This piece sits between a leg's top servo and the robot's deck, and stays on the servo when the leg is taken off. Twelve a year. Datum: the servo's axis, on its lug faces, x toward the robot's middle.

The servo has M2.5 nuts at x = −4, 18, 40, y = ±17.3, reached by screws through the deck, and two more M2.5 threads at x = 47.3, y = ±13. Its back rises 3 mm over a width of 26.8, up to x = 43. Its one plug, at x = 29 and y = 14.6 on one side of the robot, −14.6 on the other, ends 2.7 mm below the lug faces, and the wires need 6.5 mm to turn.

The leg slides in along x under the deck. Two 3 mm dowels at x = 47, y = ±6.8 stand 3.5 mm out of the deck and stop it, with 0.3 mm of freedom. A cable clip needs an M4 thread at x = 67.5. A wall stands at x = 75.5. Thrust is 65 N upward.

The wires set the thickness: 2.7 + 4 = 6.7 mm to turn in. That also covers the dowels' 3.5 mm. The plate is 6061, laser-cut and then milled underneath.

A 27.4 mm wide track, 3.1 mm deep, clears the servo's raised back by 0.1 mm, so the thrust and the screws' clamping pass through the lugs. Strips 6.8 mm wide remain each side for the six through screws. Gaps 13.6 mm long and 9 mm deep in both edges let the plug's wires out.

At the inner end a 10 mm tongue runs between the dowels. The slots beside it are 3.6 mm wide, which gives the 0.3 mm of freedom, and their ends are the stop. The tongue goes on to x = 72.5 with the clip's thread.

The two screws that keep the mount on the servo are countersunk, because the top must slide flat under the deck.

The model, in OpenSCAD:

```openscad
// Hip mount.

$fn = 96;
eps = 0.01;

LUG_FACE = 18.2;  // from the middle of the case
LUG_Y = 17.3;
LUG_X = [-4, 18, 40];
TAIL_LUG = [47.3, 13];
PAD_FACE = 21.2;  // raised middle of front and back
PAD_W = 26.8;
PAD_END = 43;
PORT_X = 29;
CLEAR_M25 = 2.7;
SUNK_HEAD_D = 5.6;  // ISO 10642 M2.5
SUNK_BY = 0.1;
DOWEL_D = 3;
HIP_MOUNT_T = 4;  // between deck and yaw servo: with it the plug's wires have 6.7 mm to turn in
HIP_CAP = [-15.5, 51, 41, 6];  // from, to, width, corner
HIP_MOUNT_START = -11;  // the mount stays on its yaw servo; its tongue carries the loom's clip and leads it in between two dowels
TONGUE_W = 10;
TRACK_DEEP = PAD_FACE - LUG_FACE + 0.1;  // room for the servo's back
TRACK_R = 2.5;
TRACK_PLAY = 0.3;
WIRE_GAP = [13.6, 9];  // in each side of the mount, over the servo's sockets
YAW_SET = 0.3;  // a yaw servo and its mount shift so far under the deck, to line up with the leg's lower pivot
DOWEL_SLOT = DOWEL_D + 2 * YAW_SET;
HIP_DOWEL_X = 47;
HIP_DOWELS = [for (s = [-1, 1]) [HIP_DOWEL_X, s * (TONGUE_W + DOWEL_SLOT) / 2]];
CLIP_X = 56;
CLIP_SCREW = 11.5;
SIDE_LUGS = [for (x = LUG_X, s = [-1, 1]) [x, s * LUG_Y]];
TAIL_LUGS = [for (s = [-1, 1]) [TAIL_LUG[0], s * TAIL_LUG[1]]];
CORNER_R = 1.5;

module hip_mount_outline() {
    end = HIP_CAP[1];
    width = HIP_CAP[2];
    notch_w = TONGUE_W + 2 * DOWEL_SLOT;

    difference() {
        // round the outer corners, leave those beside the dowels sharp
        offset(r = CORNER_R) offset(delta = -CORNER_R)
            difference() {
                // round the inner corners of the wire gaps
                offset(r = -CORNER_R) offset(delta = CORNER_R)
                    difference() {
                        translate([HIP_MOUNT_START, -width / 2])
                            square([end - HIP_MOUNT_START, width]);
                        for (s = [-1, 1])
                            translate([PORT_X, s * width / 2])
                                square([WIRE_GAP[0], 2 * WIRE_GAP[1]], center = true);
                    }
                translate([HIP_DOWEL_X, -notch_w / 2])
                    square([TONGUE_W, notch_w]);
            }
        for (p = HIP_DOWELS)
            translate(p) circle(d = DOWEL_SLOT);
    }
    // tongue
    hull()
        for (s = [-1, 1])
            translate([CLIP_X + s * CLIP_SCREW, 0]) circle(d = TONGUE_W);
}

module track() {
    length = 2 * PAD_END;
    width = PAD_W + 2 * TRACK_PLAY;
    translate([PAD_END + TRACK_PLAY - length, -width / 2])
        offset(r = TRACK_R) offset(delta = -TRACK_R)
            square([length, width]);
}

module hole(d) {
    translate([0, 0, -eps]) cylinder(d = d, h = HIP_MOUNT_T + 2 * eps);
}

module countersunk_hole() {
    sunk_r = SUNK_HEAD_D / 2 + SUNK_BY;
    hole(CLEAR_M25);
    translate([0, 0, HIP_MOUNT_T - sunk_r])
        cylinder(r1 = 0, r2 = sunk_r + eps, h = sunk_r + eps);
}

difference() {
    linear_extrude(HIP_MOUNT_T) hip_mount_outline();
    translate([0, 0, -eps]) linear_extrude(TRACK_DEEP + eps) track();
    for (p = SIDE_LUGS)
        translate(p) hole(CLEAR_M25);
    for (p = TAIL_LUGS)
        translate(p) countersunk_hole();
    translate([CLIP_X + CLIP_SCREW, 0]) hole(4);
}
```
